At the far end of a belt actuator the toothed belt turns back over this wheel, teeth inward. The belt is 6 mm wide and 1.3 mm thick, and its pitch line lies 0.95 mm outside the tooth tips. The drive pulley at the other end has a pitch radius of 9.55 mm at the same axle height, and the return run should be level. The wheel turns on two 625 bearings (5 x 16 x 5 mm), with a spacer 10 mm across and 3 mm thick between their inner rings. Their M5 screw is fixed in a plate whose face is 10 mm from the belt's middle, with another 3 mm spacer against it. The load is up to 86 N at about 250 rpm, indoors and without oil. 500 are needed a year.

The belt only has to turn round here, so a smooth tread is enough and no teeth are cut. I turn the wheel from acetal rod, which takes the bearings as a press fit; 500 a year would not repay a mould.

The tread is 17.5 mm across. With the teeth riding on it, the pitch radius is 8.75 + 0.95 = 9.70 mm, within 0.15 mm of the pulley's. This leaves 0.79 mm of acetal over the 15.92 mm seats, thin but backed by the bearings' steel rings. Flanges of 22 mm stand 2.25 mm above the tread, higher than the belt is thick, and 9 mm apart.

The wheel is 12 mm wide. A 3 mm rib, as thick as the inner spacer, stops both bearings, so the screw clamps only inner rings and spacers. The rib lies 0.5 mm off the middle. The bearing on the plate's side therefore stands 1 mm proud and meets the outer spacer 7 mm from the belt's middle, while the wheel itself stays 4 mm clear of the plate.

The model, in build123d:

```python
"""Idler."""

from build123d import *

LEAD_IN = 0.3
IDLER_SPACER_L = 3
BEARING_D = 16
BEARING_W = 5
SHIM_D = 10
SEAT_D = BEARING_D - 0.08  # a press fit in acetal, 0.5% of strain
RIB_BORE = SHIM_D + 0.6  # keeps the 10 mm spacer between the bearings within 0.3 of the axis, where the screw's tip finds it; the seals lie below the rib
SEAT_LEAD = 0.4
IDLER_D = 17.5
IDLER_FLANGE_D = 22
IDLER_W = 12
IDLER_FLANGE_T = 1.5
IDLER_PROUD = 1  # the bearing on the plate's side stands out by so much
IDLER_RIB = tuple(IDLER_W / 2 + IDLER_PROUD - BEARING_W - z for z in (0, IDLER_SPACER_L))  # a second spacer lies between the bearings


def shell(tread, rib):
    """A wheel, turned from the upper half of its tread (radius, z) and two bearing seats that end on the rib's faces."""
    face = tread[-1][1]
    upper, lower = [[*[(r, way * z) for r, z in (*tread, (SEAT_D / 2 + SEAT_LEAD, face), (SEAT_D / 2, face - SEAT_LEAD))], (SEAT_D / 2, floor), (RIB_BORE / 2, floor)]
                    for way, floor in zip((1, -1), rib)]
    with BuildPart() as wheel:
        with BuildSketch(Plane.XZ):
            Polygon(*upper, *lower[::-1], align=None)
        revolve(axis=Axis.Z)
    return wheel.part


inside = IDLER_W / 2 - IDLER_FLANGE_T

result = shell([(IDLER_D / 2, inside), (IDLER_FLANGE_D / 2, inside), (IDLER_FLANGE_D / 2, IDLER_W / 2 - LEAD_IN), (IDLER_FLANGE_D / 2 - LEAD_IN, IDLER_W / 2)], IDLER_RIB)
```
